- Houses a right-angle gear pair and carries a vehicle's drive wheel. One design serves left and right.
- Datum: motor axis x crosses the axle. Sizes in mm.
- Chassis: face 60 above the datum; M6 at x −47 and 73, 25 each side; 6 mm dowels midway.
- Bearing drum, outboard: spigot 100, seat at 52, flange from 60.2; eight M5 on 87 from inside, first 22.5° off x; a 77 sleeve reaches inwards.
- Cover, inboard: 113 × 7, outer face at 38, spigot 97 with an O-ring groove 25.9 to 28.5 inboard; six M4 on 104, one on top.
- Pinion cartridge: spigot 54, seat x = 77, flange 69.6, then a 70 barrel from x = 82.5; four M4 on 62.5 at 45°, two M3 on 62 (top, bottom), 3 mm dowel on 62.5, inboard, 22.5° above the horizontal.
- Crown gear, 96 diameter, turns 5 to 21 outboard.
- Wheel: 3,000 N up at 110 outboard; 500 N sideways, 90 below.
- Damp, dusty floors; 1,000 a year.

Turning the case over gives the other hand, so I make it symmetric about the horizontal plane, but for the cartridge's dowel hole, and drill both the top and bottom faces for the chassis.

At 1,000 a year a sand casting in A356 suits the hollow shape without a costly die. It has 1° of draft, and is machined where pieces fit.

The wheel's load enters through an 8 mm inner flange, which the drum's screws clamp. A flange that heavy needs feeding as it freezes, so the neck is cast thicker towards it. Milling leaves a short taper from 101 to 96.6 mm.

The gear room is 101 mm across, 2.5 mm clear of the crown all round. Three pockets in each face take out idle metal, down to a 4.5 mm wall round that room. A thicker collar remains near the cover for its M4 threads. The pockets open across the mould's draw, so cores must form them. Their walls have 1° of draft, narrowing from the mouth, so that the cores leave their boxes cleanly.

Four tapped bosses stand on a 98 mm square on the wheel side.

A whole rim round the cover would be only 1.2 mm thick at the front and 1.7 mm at the top and bottom, and 1 mm less at its edge. A sand casting can be out by more than that. The rim neither holds nor seals the cover, so in those three places a gap 36 mm wide is milled in it, 7 mm down to the cover's seat. The rim that stays is at least 3 mm thick.

CAD program (FreeCAD, mm):

```python
"""Gear case."""

import math
import FreeCAD as App
import Part
from FreeCAD import Vector

EDGE = 0.3
LEAD = 0.6
TAP_DRILL = {3: 2.5, 4: 3.3, 5: 4.2, 6: 5}
CLEAR = {3: 3.4, 4: 4.3, 5: 5.5, 6: 6.6}
POINT = 140  # carbide drill
DOWEL_SEAT = 5.98
CLOCK_SEAT = 2.98
CASE_FRONT, CASE_BACK, CASE_TOP, CASE_SIDE = -58.5, 83, 59, 38  # at the parting, y = 0
CASE_DRAFT, CASE_ROUND, CASE_EDGE = 1, 2, 1
BAND, BAND_FROM = 1, 42  # raised bands across both ends
PAD_TOP, PAD_ENDS, PAD_STOCK = 60, (-35, 65), 2  # machined chassis pads
CHASSIS_X, CHASSIS_Y, CHASSIS_SCREW = (-47, 73), 25, (6, 14, 17)  # thread, its depth, drilled depth
DOWEL_HOLE = 13
SLOT_Y, SLOT_L, SLOT_W, SLOT_DEEP, SLOT_R = 12.5, 13, 7, 8, 2.5  # small pockets beside the dowels
POCKETS = [(-34, -6, -28, 28), (1, 28, -28, 28), (37, 63, -18, 28)]  # x from, to; y from, to
POCKET_FLOOR, POCKET_R, TUB_D, COLLAR_D, COLLAR_FROM = 31, 4, 110, 114, 15
NECK_D, NECK_END, NECK_BLEND = 112, 60, 3.5
BOSS_SQUARE, BOSS_D, BOSS_H, BOSS_SCREW = 98, 17, 1, (6, 7.5, 10)
PANEL_X, PANEL_W, PANEL_H, PANEL_DEEP = 69, 18, 86, 0.8  # sunk name panel
CAVITY_D, LAND_END, TAPER_FROM, TAPER_TO = 101, -18, 26, 30  # the taper is what milling leaves of the cast pad that feeds the inner flange
NECK_FLOOR, NECK_SPOT_D, NECK_BORE, NECK_SEAT = 44, 96.6, 78, 52  # inner flange for the drum
INPUT_SEAT, INPUT_RECESS_D, CARTRIDGE_D = 77, 70.4, 54
THROAT_D, THROAT_END = 50, 52.7  # the cartridge's bore steps down before it reaches the land of the cover's O-ring
COVER_D, COVER_T, COVER_PLAY = 113, 7, 0.2
RIM_GAP = 36  # width of the gaps milled in the rim round the cover; beyond them it is at least 3 mm thick
COVER_SPIGOT_D = 97
COVER_PCD = 104
COVER_SCREWS = 6
COVER_SCREW = (4, 9, 11.5)
COVER_SEAT = COVER_T - CASE_SIDE
DRUM_SPIGOT_D = 100
DRUM_PCD, DRUM_SCREWS, DRUM_SCREW = 87, 8, (5, 9.5, 12.5)
TOE = 35
TIE_PCD = 62.5
TIE_SCREW = (4, 11.5, 14)
CARTRIDGE_PCD = 62
CARTRIDGE_SCREW = (3, 9.5, 12)
CLOCK_AT = 22.5
CASE_CLOCK_FROM = 71.5
ORIGIN, Z = Vector(0, 0, 0), Vector(0, 0, 1)
AXLE = App.Placement(ORIGIN, App.Rotation(Vector(1, 0, 0), 90))  # the two axes in the case:
MOTOR = App.Placement(ORIGIN, App.Rotation(Vector(1, 1, 1), 120))  # z turned to -y, and z turned to x
FLIP = App.Rotation(Vector(1, 0, 0), 180)


def placed(shape, place):
    return shape.transformed(place.toMatrix())


def polygon(points):
    """The closed wire through the points."""
    return Part.makePolygon(points + points[:1])


def outline(outside, inside=None):
    """The closed half section (radius, z) of a turned piece, with its chamfers cut."""
    ring = outside + (inside or [(0, outside[0][1]), (0, outside[-1][1])])[::-1]
    points = []
    for before, here, after in zip(ring[-1:] + ring[:-1], ring, ring[1:] + ring[:1]):
        at = Vector(here[0] / 2, 0, here[1])
        if len(here) > 2:
            points += [at + (Vector(p[0] / 2, 0, p[1]) - at).normalize() * here[2] for p in (before, after)]
        else:
            points.append(at)
    return points


def section(outside):
    """The face that is revolved about z."""
    return Part.Face(polygon(outline(outside)))


def bore_section(inside):
    """The face of a bore alone; its mouths flare by their chamfers."""
    wide = max(p[0] for p in inside) + 10
    wall = outline([(wide, inside[0][1]), (wide, inside[-1][1])], inside)[2:]
    return Part.Face(polygon(wall + [Vector(0, 0, wall[-1].z), Vector(0, 0, wall[0].z)]))


def rounded_rectangle(x, y, width, height, r, z):
    """The wire of a rounded rectangle centred on (x, y)."""
    arcs = [Part.makeCircle(r, Vector(x + i * (width / 2 - r), y + j * (height / 2 - r), z), Z, a, a + 90)
            for i, j, a in ((1, 1, 0), (-1, 1, 90), (-1, -1, 180), (1, -1, 270))]
    edges = []
    for arc, following in zip(arcs, arcs[1:] + arcs[:1]):
        start = arc.valueAt(arc.LastParameter)
        end = following.valueAt(following.FirstParameter)
        edges += [arc, Part.makeLine(start, end)]
    return Part.Wire(edges)


def tapered_block(x, y, width, height, r, z, amount, taper):
    """A rounded block up from z, which narrows by the taper."""
    inset = amount * math.tan(math.radians(taper))
    return Part.makeLoft([rounded_rectangle(x, y, width, height, r, z),
                          rounded_rectangle(x, y, width - 2 * inset, height - 2 * inset, r - inset, z + amount)], True, True)


def blind_hole(d, depth, thread=0, thread_depth=0):
    """A drilled hole down from z = 0, to the drill's tip, and its thread."""
    shoulder = d / 2 / math.tan(math.radians(POINT / 2)) - depth
    if thread:
        mouth = [(d, -thread_depth), (thread, -thread_depth), (thread, 0)]
    else:
        mouth = [(d, -EDGE), (d + 2 * EDGE, 0)]
    points = [(0, 0), (0, -depth), (d, shoulder)] + mouth
    return Part.Face(polygon([Vector(w / 2, 0, z) for w, z in points])).revolve(ORIGIN, Z, 360)


def tapped_hole(screw):
    return blind_hole(TAP_DRILL[screw[0]], screw[2], screw[0], screw[1])


def polar(r, angle):
    return r * math.cos(math.radians(angle)), r * math.sin(math.radians(angle))


def circle_of(pcd, count, first=0):
    """The (x, y) of the holes on a pitch circle."""
    return [polar(pcd / 2, first + 360 * k / count) for k in range(count)]


def on_face(spots, z, down=False):
    """Places on the face at z; their own z points out of the face, which looks down or up."""
    return [App.Placement(Vector(x, y, z), FLIP if down else App.Rotation()) for x, y in spots]


COVER_SPOTS = circle_of(COVER_PCD, COVER_SCREWS, 90)
DRUM_SPOTS = circle_of(DRUM_PCD, DRUM_SCREWS, 22.5)
BOSS_SPOTS = [(i * BOSS_SQUARE / 2, j * BOSS_SQUARE / 2) for i, j in ((1, 1), (-1, 1), (-1, -1), (1, -1))]
CHASSIS_SPOTS, DOWEL_SPOTS = [(x, j * CHASSIS_Y) for x in CHASSIS_X for j in (-1, 1)], [(x, 0) for x in CHASSIS_X]
SLOT_SPOTS = [(x, j * SLOT_Y) for x in CHASSIS_X for j in (-1, 1)]
TIE_SPOTS = circle_of(TIE_PCD, 4, 45)
CARTRIDGE_SPOTS, CLOCK_SPOTS = circle_of(CARTRIDGE_PCD, 2, 90), circle_of(TIE_PCD, 1, CLOCK_AT)


def case_corners(shrink, level):
    """The case's outline round the axle, with stock on the pads, drawn in by the draft."""
    top, pad, front, back = CASE_TOP - shrink, PAD_TOP + PAD_STOCK - shrink, CASE_FRONT + shrink, CASE_BACK - shrink
    upper = [(back, BAND_FROM - BAND), (back + BAND, BAND_FROM), (back + BAND, pad - PAD_STOCK - CASE_ROUND), (back + BAND - PAD_STOCK - CASE_ROUND, pad), (PAD_ENDS[1] + 2, pad), (PAD_ENDS[1] - 1, top),
             (PAD_ENDS[0] + 1, top), (PAD_ENDS[0] - 2, pad), (front - BAND + PAD_STOCK + CASE_ROUND, pad), (front - BAND, pad - PAD_STOCK - CASE_ROUND), (front - BAND, BAND_FROM), (front, BAND_FROM - BAND)]
    return polygon([Vector(x, y, level) for x, y in upper + [(x, -y) for x, y in upper[::-1]]])


def case_block():
    """The outside as it leaves the sand, without the neck."""
    lean = CASE_SIDE * math.tan(math.radians(CASE_DRAFT))
    levels = [(-CASE_SIDE, lean + CASE_EDGE), (CASE_EDGE - CASE_SIDE, lean), (0, 0), (CASE_SIDE - CASE_EDGE, lean), (CASE_SIDE, lean + CASE_EDGE)]
    block = Part.makeLoft([case_corners(shrink, level) for level, shrink in levels], True, True)
    height = CASE_EDGE + BOSS_H
    bosses = [Part.makeCone(BOSS_D / 2, BOSS_D / 2 - height * math.tan(math.radians(15)), height, Vector(x, y, CASE_SIDE - CASE_EDGE))
              for x, y in BOSS_SPOTS]
    panel = tapered_block(PANEL_X, 0, PANEL_W, PANEL_H, 2, -CASE_SIDE, PANEL_DEEP, 20)
    return placed(block.fuse(bosses).cut(panel), AXLE)


def case_neck(d, end):
    """The neck toward the wheel; its blend runs out in the case's top, bottom and front."""
    start = CASE_SIDE - 2 * CASE_EDGE
    neck = section([(d + 2 * NECK_BLEND, start), (d + 2 * NECK_BLEND, CASE_SIDE), (d, CASE_SIDE + NECK_BLEND), (NECK_D, end, EDGE)]).revolve(ORIGIN, Z, 360)
    draft = math.tan(math.radians(CASE_DRAFT))
    shrink = CASE_SIDE * draft + 0.1
    limits = Part.makeLoft([case_corners(shrink, start), case_corners(shrink + end * draft, start + end)], True, True)
    return placed(neck.common(limits), AXLE)


def case_pockets():
    """The three pockets of the underside, which narrow from the mouth by the draft of their cores; their floors follow the gear room, and the last one's runs on flat over the cartridge's bore."""
    cores = []
    for x0, x1, y0, y1 in POCKETS:
        core = tapered_block((x0 + x1) / 2, (y0 + y1) / 2, x1 - x0, y1 - y0, POCKET_R,
                             -PAD_TOP - 2 * PAD_STOCK, PAD_TOP + 2 * PAD_STOCK - POCKET_FLOOR, CASE_DRAFT)
        floor_edges = [e for e in core.Edges if e.CenterOfMass.z > -POCKET_FLOOR - 0.1]
        cores.append(core.makeFillet(POCKET_R - 1, floor_edges))
    tub = [(COLLAR_D, -CASE_SIDE), (COLLAR_D, -COLLAR_FROM), (TUB_D, 2 - COLLAR_FROM), (TUB_D, CASE_SIDE)]
    return Part.makeCompound(cores).cut(placed(section(tub).revolve(ORIGIN, Z, 360), AXLE))


recess_d = COVER_D + COVER_PLAY
room = [(recess_d, -CASE_SIDE), (recess_d, COVER_SEAT), (COVER_SPIGOT_D, COVER_SEAT, LEAD), (COVER_SPIGOT_D, LAND_END), (CAVITY_D, LAND_END + 2), (CAVITY_D, TAPER_FROM),
        (NECK_SPOT_D, TAPER_TO), (NECK_SPOT_D, NECK_FLOOR), (NECK_BORE, NECK_FLOOR), (NECK_BORE, NECK_SEAT), (DRUM_SPIGOT_D, NECK_SEAT), (DRUM_SPIGOT_D, NECK_END, LEAD)]
inlet = [(THROAT_D, TOE), (THROAT_D, THROAT_END), (CARTRIDGE_D, THROAT_END), (CARTRIDGE_D, INPUT_SEAT, LEAD), (INPUT_RECESS_D, INPUT_SEAT), (INPUT_RECESS_D, CASE_BACK + BAND)]
pockets = case_pockets()
case = case_block().fuse(case_neck(NECK_D + 0.8, NECK_END)).removeSplitter()
case = case.common(Part.makeBox(400, 400, 2 * PAD_TOP, Vector(-200, -200, -PAD_TOP)))  # the pads are faced
case = case.cut(pockets).cut(pockets.mirror(ORIGIN, Z))
case = case.cut(placed(bore_section(room).revolve(ORIGIN, Z, 360), AXLE))
case = case.cut(placed(bore_section(inlet).revolve(ORIGIN, Z, 360), MOTOR))
# the cover's rim is milled off at the top, bottom and front, where it would be too thin to cast
case = case.cut(Part.makeBox(RIM_GAP, COVER_T, 3 * PAD_TOP, Vector(-RIM_GAP / 2, -COVER_SEAT, -1.5 * PAD_TOP)))
case = case.cut(Part.makeBox(2 * PAD_TOP, COVER_T, RIM_GAP, Vector(-2 * PAD_TOP, -COVER_SEAT, -RIM_GAP / 2)))
case = case.removeSplitter()

holes = []
for way in (1, -1):  # either face goes under the chassis, which gives the two hands
    for x, y in SLOT_SPOTS:
        slot = Part.Face(rounded_rectangle(x, y, SLOT_W, SLOT_L, SLOT_R, way * PAD_TOP))
        holes.append(slot.extrude(Vector(0, 0, -way * SLOT_DEEP)))
    for place in on_face(CHASSIS_SPOTS, way * PAD_TOP, way < 0):
        holes.append(placed(tapped_hole(CHASSIS_SCREW), place))
    for place in on_face(DOWEL_SPOTS, way * PAD_TOP, way < 0):
        holes.append(placed(blind_hole(DOWEL_SEAT, DOWEL_HOLE), place))
for axis, places, screw in ((AXLE, on_face(BOSS_SPOTS, CASE_SIDE + BOSS_H), BOSS_SCREW), (AXLE, on_face(COVER_SPOTS, COVER_SEAT, True), COVER_SCREW),
                            (MOTOR, on_face(TIE_SPOTS, INPUT_SEAT), TIE_SCREW), (MOTOR, on_face(CARTRIDGE_SPOTS, INPUT_SEAT), CARTRIDGE_SCREW)):
    for place in places:
        holes.append(placed(tapped_hole(screw), axis * place))
for place in on_face(CLOCK_SPOTS, INPUT_SEAT):
    holes.append(placed(blind_hole(CLOCK_SEAT, INPUT_SEAT - CASE_CLOCK_FROM + 2), MOTOR * place))
for place in on_face(DRUM_SPOTS, NECK_FLOOR):
    holes.append(placed(Part.makeCylinder(CLEAR[DRUM_SCREW[0]] / 2, NECK_SEAT - NECK_FLOOR), AXLE * place))

result = case.cut(holes)
Part.show(result)
```
